- The left wall of a small robot's removable cover. It closes the side and lets air in to the drive motor, which stands just below its front half.
- Datum: the centre plane, midway between the axles, at ground level; (y, z) with y rearward.
- The cover's folded hood, 1.5 mm aluminium, ends 321.5 mm from the centre plane. Its outer line runs (−302, 431), (6, 436), (42, 480), (380, 480), (447, 415), (447, 217).
- Two frame tabs carry the wall: level seats at z = 365, with M5 screws from below at y = ±190, 312 mm out. The seats are flat from 304 to 321 mm out; inboard of that the tabs bend up against the frame's side.
- The frame's side is 300 mm out, the tyres start at 370.
- No opening wider than 8 mm.
- Snow, stones, an occasional boot.
- 300 a year.

The wall follows the hood's stepped line and covers its cut edge, ready for a weld along the outside corner. It is 1.5 mm 5052, the hood's own sheet, so both weld and move alike. A laser cuts the outline and slots in one pass.

The lower edge is folded inward at z = 365. This flange stiffens the free edge and rests on the tabs. Two 6.4 mm holes take clinch nuts, so the screws come up from below and none shows. The flange ends 304.5 mm out, 4.5 mm clear of the frame's side but only 0.5 mm short of the tabs' bends, so it can't be made longer there.

Behind y = 325 a leg runs down to 217, level with the hood's rear. It has a folded foot but no screw, so a twisting frame doesn't pull on it.

Twenty upright slots, 6 × 34 mm at 14 mm pitch, give about 39 cm² for air. They stay under the 8 mm limit and leave 8 mm of metal between them.

The part in CadQuery (millimetres):

```python
"""Left side. The skirt's return flange rests on the frame's tabs."""

import cadquery as cq

SKIN, SKIN_R = 1.5, 2
SKIN_OUT = SKIN + SKIN_R
SHELL_X, SHELL_FRONT, SHELL_REAR, ROOF_Z = 323, -302, 447, 480
NOSE = (-400, 430)
STEP_FOOT, STEP_TOP, ROOF_END, SHOULDER = (6, 436), (42, ROOF_Z), (380, ROOF_Z), (SHELL_REAR, 415)
SKIRT_Z = 365
ARCH_Y = 325
LEG_Z = 217
VENTS, VENT_PITCH, VENT_W, VENT_H, VENT_MIDDLE = 20, 14, 6, 34, (-146, 395)
RETURN_L = 15
SHELL_SCREW_X = 312
SHELL_SEATS = (-190, 190)  # y of its screws; its legs hang free of the frame's twist
CLINCH_HOLE = {5: 6.4, 6: 8.7}


def leaf(start, end, z):
    """A bend with its return flange, from y = start to end, its underside at z."""
    bend_x = SHELL_X - SKIN_OUT
    return (
        cq.Workplane("XZ", origin=(0, start, 0))
        .moveTo(bend_x - RETURN_L, z)
        .lineTo(bend_x, z)
        .radiusArc((SHELL_X, z + SKIN_OUT), -SKIN_OUT)
        .lineTo(SHELL_X - SKIN, z + SKIN_OUT)
        .radiusArc((bend_x, z + SKIN), SKIN_R)
        .lineTo(bend_x - RETURN_L, z + SKIN)
        .close()
        .extrude(start - end)
        .edges("|Z")
        .fillet(2)
    )


def height(low, high, y):
    return low[1] + (high[1] - low[1]) * (y - low[0]) / (high[0] - low[0])


skirt, leg = SKIRT_Z + SKIN_OUT, LEG_Z + SKIN_OUT
side = (
    cq.Workplane("YZ", origin=(SHELL_X - SKIN, 0, 0))
    .polyline([
        (SHELL_FRONT, skirt), (ARCH_Y, skirt), (ARCH_Y, leg), (SHELL_REAR, leg),
        SHOULDER, ROOF_END, STEP_TOP, STEP_FOOT,
        (SHELL_FRONT, height(NOSE, STEP_FOOT, SHELL_FRONT)),
    ])
    .close()
    .extrude(SKIN)
)
for corner, radius in ((SHOULDER, SKIN_OUT), (ROOF_END, SKIN_OUT), (STEP_TOP, SKIN_OUT), (STEP_FOOT, SKIN_R)):
    side = side.edges("|X").edges(cq.selectors.NearestToPointSelector((SHELL_X - SKIN / 2, *corner))).fillet(radius)

vents = (
    cq.Workplane("YZ", origin=(SHELL_X - SKIN, *VENT_MIDDLE))
    .rarray(VENT_PITCH, 1, VENTS, 1)
    .slot2D(VENT_H, VENT_W, 90)
    .extrude(SKIN)
)
nuts = (
    cq.Workplane("XY", origin=(0, 0, SKIRT_Z))
    .pushPoints([(SHELL_SCREW_X, y) for y in SHELL_SEATS])
    .circle(CLINCH_HOLE[5] / 2)
    .extrude(SKIN)
)

result = (
    side.cut(vents)
    .union(leaf(SHELL_FRONT, ARCH_Y - 4, SKIRT_Z).cut(nuts))
    .union(leaf(ARCH_Y, SHELL_REAR - 4, LEG_Z))
)
```
